It holds a toy car's motor on one frame rail, so that pupils get the gear mesh right without adjusting; 20,000 a year, in moulds with at most one slide. From the rail's outer top edge level with the axle, which lies 8.5 mm below, the motor's shaft must be 8.9 mm up and 5 mm ahead, its face 28.7 mm in, and the shaft's distance from the axle never under 17.86 mm; the rail's top is 14 mm wide and 2 thick, with a 2.2 mm hole 10 mm behind and a 2.2 mm slot whose round ends are centred 10 and 20 mm ahead, both 9 mm in, and a cross piece under it begins 13.5 mm behind. The motor is 20.4 mm wide, 15.4 over its flats and 25.1 long, carries a 9.5 mm pinion already, stalls at 2.9 mN·m, and a large gear turns from 34 mm in.

The motor slides in from the rail's outer side until its face meets two hooks, 9.8 mm apart so that the pinion passes. Bands 1.2 mm thick grip its flats with 0.08 mm of squeeze. They alternate above and below the motor, so two mould halves form the tunnel and no slide is needed. ABS is springy enough for the bands and the catch.

Across the mouth runs a thin sill with a barb. It ducks as the motor passes, then catches behind the can; once the bracket sits on the rail, the sill can't duck again.

Two M2 screws go through round holes in the feet, one into the rail's hole and one at the slot's far end. Two 2.1 mm pegs do the locating. One enters the slot. The other, 3.6 mm long, stands in the corner of rail and cross piece with 0.05 mm of play, and stops the motor from moving towards the axle, which is the direction that would jam the teeth.

The part in CadQuery (millimetres):

```python
"""Motor bracket. Bands above and below the motor take turns, so that two mould halves form the tunnel.

The origin lies level with the rail's top, 17.5 mm in from its outer edge and 5 mm ahead of the axle; x points inward, y backward, z up.
BRACKET_X, MOTOR_Y and END_HOLE_AT are measured from the car's middle.
"""

import math
import cadquery as cq

DRAFT = 0.6  # degrees, on moulded walls; holes, pegs and the sill go without
LEAN = math.tan(math.radians(DRAFT))
FRAME_W = 78
RAIL_W = 14
TOP_ROW = 9
HOLE_D = 2.2
END_HOLE_AT = 95
STRIP_W = 13
SCREW_X = FRAME_W / 2 - TOP_ROW
MOTOR_D = 20.4
MOTOR_FLATS = 15.4
MOTOR_L = 25.1
BRACKET_L, BRACKET_W, BRACKET_X, MOTOR_Y = 26, 23.2, -21.5, 70
BAND_T, MOTOR_GRIP, TUNNEL_CORNER, LEAD_IN = 1.2, 0.08, 3.2, 0.3
BRACKET_SLOTS = ((-5.8, -1.5), (6, 11.2))  # open on top, with a band below
HOOK_GAP, SHUT_OFF = 9.8, 2  # the pinion passes between the hooks
FOOT_SPAN, FOOT_T, FOOT_HOLES_X, FOOT_HOLES_Y = 39, 2, (-3, 3, 8.5), 15
LOCATOR_D, LOCATOR_Y, SLOT_PEG_L, CORNER_PEG_L = 2.1, -11.8, 1.8, 3.6  # two pegs under the feet
SILL_W, SILL_T, SILL_GAP, MOTOR_BARB, MOTOR_BARB_W, MOTOR_PLAY = 2.4, 1.1, 0.4, 0.5, 5, 0.3
BRACKET_H = MOTOR_FLATS + 2 * BAND_T
MOTOR_UP = BRACKET_H / 2


def turned(points):
    """A body of revolution about z, from (radius, height) corners."""
    return cq.Workplane("XZ").polyline(points).close().revolve(360, (0, 0, 0), (0, 1, 0))


def bracket_body():
    return cq.Workplane("XY").rect(BRACKET_L, BRACKET_W).extrude(BRACKET_H, taper=DRAFT)


def bracket_room(way):
    """The motor's room where it opens upward (1, the slots) or downward (-1, under the top bands)."""
    half, slant = (MOTOR_D - MOTOR_GRIP) / 2, BRACKET_H * math.tan(math.radians(SHUT_OFF))
    (a, b), (c, d) = BRACKET_SLOTS
    slots = (
        cq.Workplane("XZ")
        .polyline([(a, BRACKET_H), (a + slant, 0), (b - slant, 0), (b, BRACKET_H)])
        .close()
        .polyline([(c, BRACKET_H), (c + slant, 0), (d - MOTOR_UP * LEAN, 0), (d + (BRACKET_H - MOTOR_UP) * LEAN, BRACKET_H)])
        .close()
        .extrude(BRACKET_W, both=True)
    )
    band = MOTOR_UP - way * (MOTOR_FLATS - MOTOR_GRIP) / 2
    opening = MOTOR_UP + way * BRACKET_H / 2
    at_band = half + way * (band - MOTOR_UP) * LEAN
    at_opening = half + MOTOR_UP * LEAN
    room = (
        cq.Workplane("YZ", origin=(-BRACKET_L / 2, 0, 0))
        .polyline([(-at_band, band), (at_band, band), (at_opening, opening), (-at_opening, opening)])
        .close()
        .extrude(BRACKET_L / 2 + d + way)
        .edges("|X")
        .edges("<Z" if way > 0 else ">Z")
        .fillet(TUNNEL_CORNER)
    )
    return room.intersect(slots) if way > 0 else room.cut(slots)


def bracket_sill():
    """A bar across the mouth. It ducks as the motor slides in; once the rail lies under it, its barb is locked behind the can."""
    mouth, catch = -BRACKET_L / 2, BRACKET_SLOTS[1][1] - MOTOR_L - MOTOR_PLAY
    front, crest = mouth - SILL_GAP - SILL_W, BAND_T + MOTOR_BARB
    gap = cq.Workplane("XY", origin=(mouth - SILL_GAP, 0, 0)).box(
        SILL_W, MOTOR_D + 2 * LEAD_IN + 0.2, SILL_T, centered=(False, True, False)
    )
    barb = (
        cq.Workplane("XZ")
        .polyline([(front, SILL_T), (catch, SILL_T), (catch, crest), (catch - 0.3, crest)])
        .close()
        .extrude(MOTOR_BARB_W / 2, both=True)
    )
    return (
        cq.Workplane("XY", origin=(front, 0, 0))
        .box(mouth + 0.5 - front, BRACKET_W + 1, SILL_T, centered=(False, True, False))
        .edges("|Z and <X")
        .fillet(2)
        .cut(gap)
        .union(barb)
    )


feet = cq.Workplane("XY").rect(BRACKET_L, FOOT_SPAN).extrude(FOOT_T, taper=DRAFT)
bracket = bracket_body().union(feet).cut(bracket_room(1)).cut(bracket_room(-1))
bracket = (
    bracket.faces("<X")
    .edges()
    .filter(lambda e: abs(e.Center().y) < MOTOR_D / 2 + 0.2 and 1 < e.Center().z < BRACKET_H - 0.5)
    .chamfer(LEAD_IN)
)

# between the two hooks
hook_gap = (
    cq.Workplane("YZ", origin=(BRACKET_L / 2, 0, 0))
    .polyline([
        (-HOOK_GAP / 2, 0),
        (HOOK_GAP / 2, 0),
        (HOOK_GAP / 2 + BRACKET_H * LEAN, BRACKET_H),
        (-HOOK_GAP / 2 - BRACKET_H * LEAN, BRACKET_H),
    ])
    .close()
    .extrude(-(BRACKET_L / 2 - BRACKET_SLOTS[1][1] + 0.2))
)
row = -SCREW_X - BRACKET_X
holes = (
    cq.Workplane("XY")
    .pushPoints([(x, y) for x in (row, *FOOT_HOLES_X) for y in (-FOOT_HOLES_Y, FOOT_HOLES_Y)])
    .circle(HOLE_D / 2)
    .extrude(FOOT_T)
)
bracket = bracket.cut(hook_gap).cut(holes)

# One peg enters the rail's slot; the other stands in the corner of rail and rear strip, so that the mesh cannot close
r = LOCATOR_D / 2
corner = (RAIL_W - FRAME_W / 2 - BRACKET_X + r + 0.05, END_HOLE_AT - STRIP_W / 2 - MOTOR_Y - r - 0.05)
for (x, y), length in (((row, LOCATOR_Y), SLOT_PEG_L), (corner, CORNER_PEG_L)):
    peg = turned([(0, 0), (0, -length), (r - 0.3, -length), (r, 0.5 - length), (r, 0)])
    bracket = bracket.union(peg.translate((x, y, 0)))

result = bracket.union(bracket_sill())
```
